Four laminated pole shoes surround a motor's armature. One of these parts at each end of the stack holds them in place round a common bore.

- Eight 5 mm rivets run through shoes and parts, at (43, 57) and (57, 43) mm from the axis, repeated every 90°.
- The shoes' bore is 121.6 mm; a 120 mm armature is passed through at assembly.
- The assembly slides into a 165 mm square steel body.
- 8 mm tie bolts stand on the diagonals, 105 mm from the axis.
- Flat magnets lie between shoes and body, 66 to 82 mm from the axis, and must not slip out endways.
- The part must not carry flux from pole to pole.
- Length available at each end: 3 mm. Need: 6,000 a year.

A plain steel ring would short the poles, so I take stainless 304, which is practically non-magnetic. At 6,000 a year a flat 2 mm stamping is the cheap way to make it.

The rivet holes set where the shoes stand. They are 5.1 mm and are punched at the same station as the bore, so their places do not depend on how the strip feeds. The 126 mm bore stays 2.2 mm behind the shoes' faces and gives the armature 3 mm all round.

Outside, the sheet is 164.4 mm across, 0.3 mm short of the body on each side, and so overlaps the magnets' ends. Its corners are cut off on the diagonal, 99.1 mm from the axis, which clears the tie bolts by 1.9 mm.

The model, in FreeCAD:

```python
"""Pole ring. Non-magnetic; holds the four shoes round one bore and shuts the magnets in."""

import math
import FreeCAD as App
import Part
from FreeCAD import Vector

WIDTH = 190
HALF = WIDTH / 2
YOKE_T = 12.5
POLE_RING_T = 2
POLE_RING_BORE = 126
RIVET_HOLE = 5.1
RIVET_AT = (43, 57)
POLE_RING_CORNER, POLE_RING_R, POLE_RING_PLAY = 58, 3, 0.3
SIDES = (0, 90, 180, 270)


def polar(radius, degrees):
    return radius * math.cos(math.radians(degrees)), radius * math.sin(math.radians(degrees))


def turned(point, degrees):
    return polar(math.hypot(*point), math.degrees(math.atan2(point[1], point[0])) + degrees)


SHOE_RIVETS = [RIVET_AT, RIVET_AT[::-1]]
RIVETS = [turned(place, side) for side in SIDES for place in SHOE_RIVETS]


def pole_ring_outline():
    edge = HALF - YOKE_T - POLE_RING_PLAY
    return [turned(point, side) for side in SIDES for point in ((edge, POLE_RING_CORNER), (POLE_RING_CORNER, edge))]


points = [Vector(x, y, 0) for x, y in pole_ring_outline()]
outline = Part.Face(Part.makePolygon(points + points[:1]))
ring = outline.extrude(Vector(0, 0, POLE_RING_T))

corners = [e for e in ring.Edges if abs(e.CenterOfMass.z - POLE_RING_T / 2) < 1e-6]
ring = ring.makeFillet(POLE_RING_R, corners)

holes = [Part.makeCylinder(POLE_RING_BORE / 2, POLE_RING_T + 2, Vector(0, 0, -1))]
holes += [Part.makeCylinder(RIVET_HOLE / 2, POLE_RING_T + 2, Vector(x, y, -1)) for x, y in RIVETS]
ring = ring.cut(holes)

result = ring
Part.show(result)
```
